A drone's outrunner motor needs its fixed part, 400 a year, which holds the stator and the shaft's bearings against 60 N of upward thrust and 1.5 N m, outdoors in rain. Heights are from the mounting plate's top, which has a 19 mm pilot hole and four M3 clearance holes on a 25 mm circle, screwed from below. The plate is otherwise solid to at least 22 mm from the axis. Two 6 × 15 × 5 bearings sit at 3 to 8 and 17 to 22 mm, the upper on a wave washer 0.9 mm high; the stator has a 19 mm bore, lies at 10.5 to 20.5 mm and its coils reach down to 8 mm; the rotor's 55.6 mm rim ends at 10 mm; and three 3.2 mm leads arrive side by side along the plate, midway between two of its screw holes, 10 mm wide in all, and rise to the coils about 19 mm from the axis.

Both bearings and the stator must share one axis, so the part is turned from 6061 bar: a foot 54 mm across and a hollow stem. The stem and upper seat are cut in the first chucking; the foot and lower seat follow with the part held on that stem.

Thrust pulls the shaft up. The lower bearing is therefore pressed into a 14.985 mm seat from below, against a shoulder at 8 mm that takes the load. The upper seat is 15.01 mm, so its bearing slides and the wave washer can preload the pair. About 2 mm of wall remain round the upper bearing.

A step at 10.5 mm sets the stator's height, and the 18.96 mm stem leaves room for glue. The foot is 4.5 mm thick, enough for M3 threads right through and still 3.5 mm below the coils. An 11 mm notch, open at the rim, lets the leads in flat. Six 7 mm holes lighten the foot by about 3 g but admit no air, since the plate covers them; cooling air enters through the 5.5 mm gap between the foot and the rotor's rim.

CAD program (CadQuery, mm):

```python
"""Motor base."""

import math
import cadquery as cq

LEAD_WAY_W, LEAD_WAY_R, LEAD_WAY_CORNER = 11, 15, 3.2  # the phases pass under the rotor in a notch of the motor's base
BASE_D = 54
BASE_FOOT_D = 49
BASE_T = 4.5
PILOT_D = 18.9
PILOT_H = 1.5
MOTOR_PCD = 25
SEAT_D, STEM_D, STEM_TOP, STEM_BORE = 21.5, 19, 22, 12.5
BASE_VENTS, BASE_VENT_PCD, BASE_VENT_D = 8, 37, 7
BEARING_D = 15
BEARING_W = 5
BEARING_ZS, BEARING_SEAT = (3, STEM_TOP - BEARING_W), BEARING_D - 0.015  # N7: the lower bearing takes the thrust
WAVE_H = 0.9
FLOAT_SEAT, FLOAT_Z = BEARING_D + 0.01, BEARING_ZS[1] - WAVE_H  # H7: the upper bearing slides, and the wave washer preloads both
STACK_Z = 10.5
STEM_FIT_D = STEM_D - 0.04


def polar(r, angle):
    return r * math.cos(math.radians(angle)), r * math.sin(math.radians(angle))


def ring_of(pcd, count, start=45):
    return [polar(pcd / 2, start + 360 * k / count) for k in range(count)]


def turned(corners):
    """A body of revolution about z from corners (radius, z)."""
    return cq.Workplane("XZ").polyline(corners).close().revolve(360, (0, 0, 0), (0, 1, 0))


def base_vents():
    return [(x, y) for x, y in ring_of(BASE_VENT_PCD, BASE_VENTS, 22.5) if x > -LEAD_WAY_R]


low, seat, upper = BEARING_ZS[0] + BEARING_W, BEARING_SEAT / 2, FLOAT_SEAT / 2
base = turned([(seat + 0.3, -PILOT_H), (PILOT_D / 2 - 0.3, -PILOT_H), (PILOT_D / 2, 0.3 - PILOT_H), (PILOT_D / 2, 0), (BASE_FOOT_D / 2, 0),
               (BASE_D / 2, BASE_T - 2), (BASE_D / 2, BASE_T), (SEAT_D / 2, BASE_T), (SEAT_D / 2, STACK_Z), (STEM_FIT_D / 2, STACK_Z),
               (STEM_FIT_D / 2, STEM_TOP - 0.4), (STEM_FIT_D / 2 - 0.4, STEM_TOP), (upper + 0.3, STEM_TOP), (upper, STEM_TOP - 0.3),
               (upper, FLOAT_Z), (STEM_BORE / 2, FLOAT_Z), (STEM_BORE / 2, low), (seat, low), (seat, 0.3 - PILOT_H)])
base = base.cut(cq.Workplane("XY").pushPoints(ring_of(MOTOR_PCD, 4)).circle(3 / 2).extrude(BASE_T))
base = base.cut(cq.Workplane("XY").pushPoints(base_vents()).circle(BASE_VENT_D / 2).extrude(BASE_T))

lead_way = (
    cq.Workplane("XY")
    .center(-LEAD_WAY_R - BASE_D / 4, 0)
    .rect(BASE_D / 2, LEAD_WAY_W)
    .extrude(BASE_T)
    .edges("|Z")
    .fillet(LEAD_WAY_CORNER)
)

result = base.cut(lead_way)
```
